Twelve separately wound iron segments close into a servo motor's stator, and each is a 50 mm pack of 99 of these sheets plus one end sheet. Measured from the motor's axis, a rotor 30.4 mm across turns inside and needs at least 0.4 mm of clearance; outside, the ring is shrunk 0.09 mm tight into a 54 mm bore. Neighbouring segments meet it at 15° either side and must not slip past each other. Each tooth carries 53 turns of wire 0.6 mm over its enamel, wound before the ring is closed. A 2 mm pin reaches in from the bore to a radius of 26.4 mm and must fix the ring's angle, at any segment. An insulator on each end of the pack is set by a round tab, 2.1 mm wide, that reaches in behind the tooth to a radius of 25.35 mm. The field alternates at up to 333 Hz. That makes 59.4 million sheets a year.

At 333 Hz solid iron would heat itself, so the segment is built from 0.5 mm M400-50A sheet. With 59.4 million a year, the die must also do the stacking: two half-sheared pegs, 1.2 mm across and 0.25 mm high, press into the next sheet with 0.02 mm of grip.

The bore is 31.4 mm, which leaves 0.5 mm round the rotor. The tooth is 4 mm wide. Neighbouring teeth are 120° apart in phase, so the yoke between them carries at its peak 1/√3, or 0.58, of a tooth's peak flux and needs 2.3 mm; it has 2.3 mm at the joint, with nothing to spare. The tip stops 1 mm short of each joint, for a 2 mm slot mouth.

A round tongue, 0.4 mm high, enters the neighbour's groove with 0.02 mm of play, so the segments line up as they close. The pin's groove, 2.2 mm wide, lies behind the tooth, where the flux parts to both sides. It leaves a short neck of 2.2 mm on each side, where the flux is at its peak 5% denser than in the tooth. Its floor is deep enough for the insulators' tabs. Every segment has it, so one die serves all.

The part in FreeCAD (millimetres):

```python
"""Stator lamination."""

import FreeCAD as App
import Part
from FreeCAD import Vector
from math import cos, radians, tan

frame = 60
stator_seat_d = 54
sheet_t = 0.5
interlock_d, interlock_h, interlock_grip, punch_r = 1.2, 0.25, 0.02, 0.25
teeth, stator_bore, tooth_w, slot_opening = 12, 31.4, 4, 2
half_pitch = 180 / teeth
tooth_from, tooth_to = 16.7, 23.9  # the flat back of the tooth's tip and the flat inner face of the yoke
shrink_fit = 0.09  # half of it is left with the housing at 100 C; it goes in with the housing at 160 C
tongue_circle_r, tongue_r, tongue_h, tongue_play = 25.9, 0.6, 0.4, 0.02  # between neighbours
back_groove_r, back_groove_w = 26.4, 2.2  # the middle of its round floor, and its width
stator_interlocks = [(18.5, 0), (23, 0)]


def lean(depth, angle):
    """How far a line at that angle moves sideways over that depth."""
    return depth * tan(radians(angle))


def beside_joint(x, gap):
    """The point at x that stands so far off the joint with the next segment."""
    return x, lean(x, half_pitch) - gap / cos(radians(half_pitch))


def sector(x0, x1, gap):
    """A segment's share of the ring from x0 to x1, less a gap along both joints."""
    side = [beside_joint(x, gap) for x in (x0, x1)]
    points = [Vector(x, -y, 0) for x, y in side] + [Vector(x, y, 0) for x, y in side[::-1]]
    return Part.Face(Part.makePolygon(points + points[:1])).extrude(Vector(0, 0, sheet_t))


def back_groove():
    """A groove with a round floor, open to the outside."""
    r = back_groove_w / 2
    x0, x1 = back_groove_r, back_groove_r + back_groove_w
    floor = Part.Arc(Vector(x0, r, 0), Vector(x0 - r, 0, 0), Vector(x0, -r, 0)).toShape()
    sides = Part.makePolygon([Vector(x0, -r, 0), Vector(x1, -r, 0), Vector(x1, r, 0), Vector(x0, r, 0)])
    return Part.Face(Part.Wire([floor] + sides.Edges)).extrude(Vector(0, 0, sheet_t))


def joint_circle(side, r):
    """The round of a tongue or of its groove, on the joint at that side."""
    turn = App.Rotation(Vector(0, 0, 1), side * half_pitch)
    centre = turn.multVec(Vector(tongue_circle_r, tongue_h - tongue_r, 0))
    return Part.makeCylinder(r, sheet_t, centre)


def segment_outline():
    """Tip, tooth and yoke, with a tongue on one joint and its groove on the other. The groove in its back takes the insulators and the stator pin."""
    tip = sector(stator_bore / 2 - 1, tooth_from, slot_opening / 2)
    yoke = sector(tooth_to, frame / 2, 0)
    tooth = Part.makeBox(tooth_to - tooth_from, tooth_w, sheet_t, Vector(tooth_from, -tooth_w / 2, 0))
    outline = tooth.multiFuse([tip, yoke]).removeSplitter()
    outline = outline.common(Part.makeCylinder((stator_seat_d + shrink_fit) / 2, sheet_t))
    # the bore's seam lies opposite the tooth
    bore = Part.makeCylinder(stator_bore / 2, sheet_t).rotated(Vector(0, 0, 0), Vector(0, 0, 1), 180)
    outline = outline.cut(bore).cut(back_groove()).removeSplitter()

    corners = []
    for e in outline.Edges:
        x, y = e.CenterOfMass.x, abs(e.CenterOfMass.y)
        upright = e.BoundBox.ZLength > sheet_t / 2
        if upright and back_groove_w / 2 + 0.1 < y < beside_joint(x, 0.1)[1]:
            corners.append(e)
    outline = outline.makeFillet(punch_r, corners)

    outline = outline.fuse(joint_circle(1, tongue_r)).removeSplitter()
    return outline.cut(joint_circle(-1, tongue_r + tongue_play))


interlocks = stator_interlocks
pierced = False

sheet = segment_outline()
for x, y in interlocks:
    place = Vector(x, y, 0)
    if pierced:
        sheet = sheet.cut(Part.makeCylinder((interlock_d - interlock_grip) / 2, sheet_t, place))
    else:
        sheet = sheet.fuse(Part.makeCylinder(interlock_d / 2, sheet_t + interlock_h, place)).removeSplitter()
        sheet = sheet.cut(Part.makeCylinder((interlock_d - interlock_grip) / 2, interlock_h, place))

result = sheet
Part.show(result)
```
